The floor closes the bottom of a welded machine cabinet and carries its heaviest unit. 200 a year. Datum: middle of the floor; x across, y to the rear.

- The 1.5 mm steel walls enclose 577 x 877 mm inside; 45-degree corner walls cut 39.1 mm off each side. The floor is welded to them.
- Four casters with M12 stems at x ±215, y ±366, each held by a nut from above. The filled cabinet weighs about 190 kg.
- Power supply of 34 kg: M6 screws at x ±212, y 56 and 276.
- Door pins: M5 screws at x ±277.5, y -137 and 183.
- Gas valve: M4 at x -20, y 365 and 405. Flow switch: M4 at x 30, y 320 and 360.
- All these screws are driven from above, with no hand below to hold a nut.
- Indoor workshop, some splashed water.

The floor is a flat plate that has to fit a welded shell and offer threads where nobody can reach underneath. I laser-cut it from 3 mm DC01, which welds to the walls and is coated with them. That is twice the walls' thickness, because each caster hangs by a single nut and passes its side loads into the sheet.

The outline is 577 x 877 mm with 40 mm corners. It meets the straight walls and leaves 0.6 mm at the corner walls, which a weld bridges.

Clinch nuts give the threads, so the plate only needs round holes: 8.7 mm for M6, 6.4 mm for M5 and 5.4 mm for M4. With four 13.5 mm caster holes that makes sixteen, all cut in the same pass as the outline, so no drilling follows.

The model, in CadQuery:

```python
"""Cabinet floor."""

import itertools
import cadquery as cq


def both(v, about=0):
    return (about - v, about + v)


def grid(x, y):
    """All points with these coordinates; each may be one number or several."""
    return list(itertools.product(*(v if isinstance(v, (tuple, list)) else (v,) for v in (x, y))))


CLEAR = {3: 3.4, 4: 4.5, 5: 5.5, 6: 6.6, 8: 9, 10: 11, 12: 13.5}
CLINCH = {3: (4.2, 6.3, 1.5), 4: (5.4, 7.9, 2), 5: (6.4, 8.7, 2), 6: (8.7, 11, 4)}  # hole, body and height of a clinch nut
CAB_W, CAB_D, CAB_CORNER = 580, 880, 40
SHEET = 1.5
FLOOR_T = 3
CAB_CASTERS = (both(215), both(366))
DOOR_Y = 23
DOOR_PIN_Y = 160
DOOR_PIN_IN = 12.5
POST_Y = (-228, -8, 340)
SHELF_Y = (POST_Y[1] + POST_Y[2]) / 2
SUPPLY_FEET = (both(212), both(110))
FLOOR_UNITS = {"valve": (-20, 385), "flow": (30, 340)}


def octagon(w, d, corner):
    x, y = w / 2, d / 2
    return [(x - corner, -y), (x, corner - y), (x, y - corner), (x - corner, y), (corner - x, y), (-x, y - corner), (-x, corner - y), (corner - x, -y)]


def floor_nuts():
    """Clinch nuts by their thread: pulse supply, door pins, valve and flow switch."""
    return {6: grid(SUPPLY_FEET[0], [SHELF_Y + y for y in SUPPLY_FEET[1]]), 5: grid(both(CAB_W / 2 - DOOR_PIN_IN), both(DOOR_PIN_Y, DOOR_Y)),
            4: [p for x, y in FLOOR_UNITS.values() for p in grid(x, both(20, y))]}


part = (
    cq.Workplane("XY")
    .polyline(octagon(CAB_W - 2 * SHEET, CAB_D - 2 * SHEET, CAB_CORNER))
    .close()
    .extrude(-FLOOR_T)
    .pushPoints(grid(*CAB_CASTERS))
    .hole(CLEAR[12])
)
for m, points in floor_nuts().items():
    part = part.pushPoints(points).hole(CLINCH[m][0])

result = part
```
